This is the last link before the tool on a robot arm: it tilts in a fork and holds a pair of mitre gears in grease. Datum is the wrist centre, x toward the tool, y along the tilt axis.

The fork is 86 mm wide inside and its root is 82 mm behind the centre. At y = −38 a reducer's 56 mm output drives the body, with six M5 threads on a 32 mm circle and one 4 mm dowel. At y = 40 a bearing stub bolts on, with a 42 mm pilot 11 mm long and six M4 on a 51 mm circle. At x = 55 a second reducer mounts, with a 56 mm pilot 12 mm deep and eight M4 on a 71 mm circle.

The gears are 32 mm across, one on x and one on y, each reaching 28 mm from the centre. Peak torque is 51 N m. Grease is changed without dismantling. To set each axis's zero, a 3 mm gauge blade enters the body and its neighbour together: at the tilt axis a notch on the fork's −y side at x = −13, and at the tool's axis a slot on top of the tool flange at y = 0. 300 a year.

Three faces have to be true to one point, or the gears run badly. So the body is milled from a block of 6061 in three set-ups, with no casting to skew the bores.

It is 80 mm wide, 3 mm clear of the fork on each side, with a round back of 40 mm radius. A 42 mm bore from the far side takes the stub's pilot and lets the first gear in. It stops at y = −30, which leaves an 8 mm web for the drive screws. At 16 mm radius, 51 N m is 3.2 kN; six M5 at 6 kN each hold 5.4 kN by friction, and the dowel fixes the angle.

From the front, a 56 mm seat 13 mm deep centres the second reducer, and a 36 mm bore behind it clears the other gear. M8 ports on top and underneath, drilled in a jig, let grease in and out. The three joint faces have no grooves for seals; liquid gasket closes them at assembly.

The model, in build123d:

```python
"""Tilting body."""

from math import cos, radians, sin
from typing import NamedTuple
from build123d import *

def polar(r, angle):
    return r * cos(radians(angle)), r * sin(radians(angle))


def ring(pcd, count, start=0):
    return [polar(pcd / 2, start + 360 * k / count) for k in range(count)]


def mirrored(spots):
    """The same spots, seen from the other side."""
    return [(-u, v) for u, v in spots]


def about(centre, spots):
    return [(centre[0] + u, centre[1] + v) for u, v in spots]


def top(z, x=0, y=0):
    return Plane((x, y, z), (1, 0, 0), (0, 0, 1))


def under(z, x=0, y=0):
    return Plane((x, y, z), (-1, 0, 0), (0, 0, -1))


def near(y, x=0, z=0):
    return Plane((x, y, z), (1, 0, 0), (0, -1, 0))


def far(y, x=0, z=0):
    return Plane((x, y, z), (-1, 0, 0), (0, 1, 0))


def front(x, y=0, z=0):
    return Plane((x, y, z), (0, 1, 0), (1, 0, 0))


class Holes(NamedTuple):
    """Like holes in one face. kind: drill, tap, ream, sink (flat floor), bore (milled) or seat (a fit). lead: chamfer at the mouth. fine: a fine thread's pitch."""

    face: Plane
    spots: list
    d: float
    depth: float
    kind: str = "drill"
    through: bool = False
    lead: float = 0
    fine: float = 0


class Slot(NamedTuple):
    """A keyway, a dowel's slot or a zero mark: round-ended, along the x of its face and about its origin."""

    face: Plane
    length: float
    width: float
    depth: float


class Flat(NamedTuple):
    """A milled face, w by h with corners r, about its plane's origin; all within stock above it is cut away. island: a diameter that is left."""

    face: Plane
    w: float
    h: float
    r: float = 0
    stock: float = 7
    island: float = 0


class Scallops(NamedTuple):
    """Screw seats d wide that open to a rim; each spot has the angle in which it opens."""

    face: Plane
    spots: list
    angles: list
    d: float
    depth: float


class Wave(NamedTuple):
    case: list
    output: float
    face: float
    shaft: float
    hollow: float = 0
    floor: float = 3  # the case's back wall


LEAD = 0.5
PITCH = {3: 0.5, 4: 0.7, 5: 0.8, 6: 1, 8: 1.25, 10: 1.5, 12: 1.75, 16: 2}
TAP_DRILL = {3: 2.5, 4: 3.3, 5: 4.2, 6: 5, 8: 6.8, 10: 8.5, 12: 10.2, 16: 14}
CLEAR = {3: 3.4, 4: 4.5, 5: 5.5, 6: 6.6, 8: 9, 10: 11, 16: 18}
CENTRE = [(0, 0)]
ZERO_W, ZERO_DEPTH = 3, 3  # at each axis's zero, one gauge blade enters a slot in both links
WAVE_20 = Wave([(94, -8, 0), (72, 0, 15)], 56, 20, 17)
WAVE_17 = Wave([(56, -12, 0), (79, 0, 16), (63, 16, 34)], 38, 37, 14)
J5_OUT_SCREWS = ring(32, 6)
TRUNNION_SCREWS = ring(51, 6, 30)
J6_CASE_SCREWS = ring(71, 8, 22.5)
J5_DOWEL = [polar(16, 90)]
OUTPUT_DOWEL = (4, 10)
J5_SEAT = 58
TILT_R, TILT_HALF, J6_SEAT, TILT_NOSE, TILT_BORE, TILT_FLOOR = 40, 40, 55, 18, 42, -30
WRIST_MARK_AT = (-13, -48.5, 71)
WRIST_GREASE = [(9, 0)]  # in on top, out underneath


def polygon(points, radius=0):
    with BuildSketch() as outline:
        with BuildLine():
            Polyline(*points, close=True)
        make_face()
        if radius:
            fillet(outline.vertices(), radius)
    face = outline.sketch.face()
    return face if face.normal_at().Z > 0 else -face


def oblong(u0, u1, v0, v1, radius=0):
    return polygon([(u0, v0), (u1, v0), (u1, v1), (u0, v1)], radius)


def disc(r, at=(0, 0)):
    with BuildSketch() as outline:
        with Locations(at):
            Circle(r)
    return outline.sketch.face()


def stadium(length, r, at=(0, 0), angle=0):
    with BuildSketch() as outline:
        with Locations(at):
            SlotCenterToCenter(length, 2 * r, rotation=angle)
    return outline.sketch.face()


def prism(outline, face, height, taper=0):
    """The outline, laid on a face and raised from it; its sides lean in by the taper."""
    with BuildPart() as solid:
        extrude(outline, height, dir=(0, 0, 1))
        if taper:
            draft(solid.faces().filter_by(lambda f: abs(f.normal_at().Z) < 0.5), Plane.XY, taper)
    return solid.part.moved(face.location)


def spun(points):
    with BuildPart() as solid:
        revolve(Plane.XZ * polygon(points), Axis.Z)
    return solid.part


def pitch_of(holes):
    return holes.fine or PITCH[holes.d]


def tap_drill(holes):
    return holes.d - holes.fine if holes.fine else TAP_DRILL[holes.d]


def drilled_depth(holes):
    return holes.depth + (3 * pitch_of(holes) if holes.kind == "tap" and not holes.through else 0)


def hole_shape(holes):
    r, lead = holes.d / 2, holes.lead
    wall = ([(r + lead, 0), (r, -lead)] if lead else [(r, 0)]) + [(r, -holes.depth)]
    if drilled_depth(holes) > holes.depth:
        wall += [(tap_drill(holes) / 2, -holes.depth), (tap_drill(holes) / 2, -drilled_depth(holes))]
    return spun([(0, 0), *wall, (0, wall[-1][1])])


def places(face, spots, lift=0):
    return [face.location * Pos(u, v, lift) for u, v in spots]


def machine(*features):
    """Cuts flats, slots and holes from the piece that is being built."""
    flats, holes = [], []
    for f in features:
        if isinstance(f, Flat):
            outline = disc(f.r) if f.w == f.h == 2 * f.r else oblong(-f.w / 2, f.w / 2, -f.h / 2, f.h / 2, f.r)
            flats.append(prism(outline - disc(f.island / 2) if f.island else outline, f.face, f.stock))
        elif isinstance(f, Scallops):
            flats += [prism(stadium(2 * f.d, f.d / 2, about(spot, [polar(f.d, a)])[0], a), f.face.offset(-f.depth), f.depth) for spot, a in zip(f.spots, f.angles)]
        elif isinstance(f, Slot):
            holes.append(prism(stadium(f.length - f.width, f.width / 2), f.face.offset(-f.depth), f.depth + 1))
        else:
            shape = hole_shape(f)
            holes += [shape.moved(place) for place in places(f.face, f.spots)]
    for cutters in (flats, holes):
        if cutters:
            add(cutters, mode=Mode.SUBTRACT)


def finished(blank, cuts):
    """A casting or blank with the cuts of all its set-ups."""
    with BuildPart() as piece:
        add(blank)
        machine(*[feature for setup in cuts.values() for feature in setup])
    return piece.part


def tapped(face, spots, size, depth, through=False, fine=0):
    return Holes(face, spots, size, depth, "tap", through, fine=fine)


def cleared(face, spots, size, depth, series=CLEAR):
    return Holes(face, spots, series[size], depth, "drill", True)


def reamed(face, spots, d, depth, through=False):
    return Holes(face, spots, d, depth, "ream", through)


def zero_slot(face, start, end, angle=0):
    """From one radius to another, about the face's origin."""
    return Slot(Plane(face.location * Rot(0, 0, angle) * Pos((start + end) / 2, 0)), end - start, ZERO_W, ZERO_DEPTH)


def seat(face, d, depth, through=False, lead=LEAD):
    return Holes(face, CENTRE, d, depth, "seat", through, lead)


def bore(face, d, depth, through=False, lead=0):
    return Holes(face, CENTRE, d, depth, "bore", through, lead)


def grease_port(face, spots, wall, fine=0):
    return [tapped(face, spots, 8, 10, fine=fine), Holes(face, spots, 5, wall, "drill", True)]


J5_OUT_Y, J6_CASE_FACE = WAVE_20.face - J5_SEAT, front(J6_SEAT)
WRIST_PORTS = [(top(TILT_R), WRIST_GREASE), (under(-TILT_R), mirrored(WRIST_GREASE))]
TILT_CUTS = {
    "far": [seat(far(TILT_HALF), TILT_BORE, TILT_HALF - TILT_FLOOR), tapped(far(TILT_HALF), TRUNNION_SCREWS, 4, 10)],
    "near": [
        seat(near(-TILT_HALF), WAVE_20.output, TILT_HALF + J5_OUT_Y),
        cleared(near(J5_OUT_Y), J5_OUT_SCREWS, 5, TILT_FLOOR - J5_OUT_Y),
        reamed(near(J5_OUT_Y), J5_DOWEL, OUTPUT_DOWEL[0], TILT_FLOOR - J5_OUT_Y, True),
        zero_slot(near(-TILT_HALF, WRIST_MARK_AT[0]), TILT_R - 10, TILT_R + 2, 90),
    ],
    "front": [
        seat(J6_CASE_FACE, WAVE_17.case[0][0], 13),
        bore(J6_CASE_FACE.offset(-13), 36, J6_SEAT - 13 - 9, True),
        tapped(J6_CASE_FACE, J6_CASE_SCREWS, 4, 11),
        zero_slot(J6_CASE_FACE, TILT_R - 5, TILT_R + 3, 90),
    ],
    "jig": [hole for face, spots in WRIST_PORTS for hole in grease_port(face, spots, 24)],
}


def tilt_outline():
    with BuildSketch() as outline:
        Circle(TILT_R)
        add(oblong(0, J6_SEAT, -TILT_R, TILT_R))
    return outline.sketch.face()


with BuildPart() as body:
    add(prism(tilt_outline(), near(TILT_HALF), 2 * TILT_HALF))
    with BuildSketch(J6_CASE_FACE):
        Rectangle(100, 100)
        Circle(TILT_R - 0.5, mode=Mode.SUBTRACT)
    extrude(amount=-TILT_NOSE, mode=Mode.SUBTRACT)

result = finished(body.part, TILT_CUTS)
```
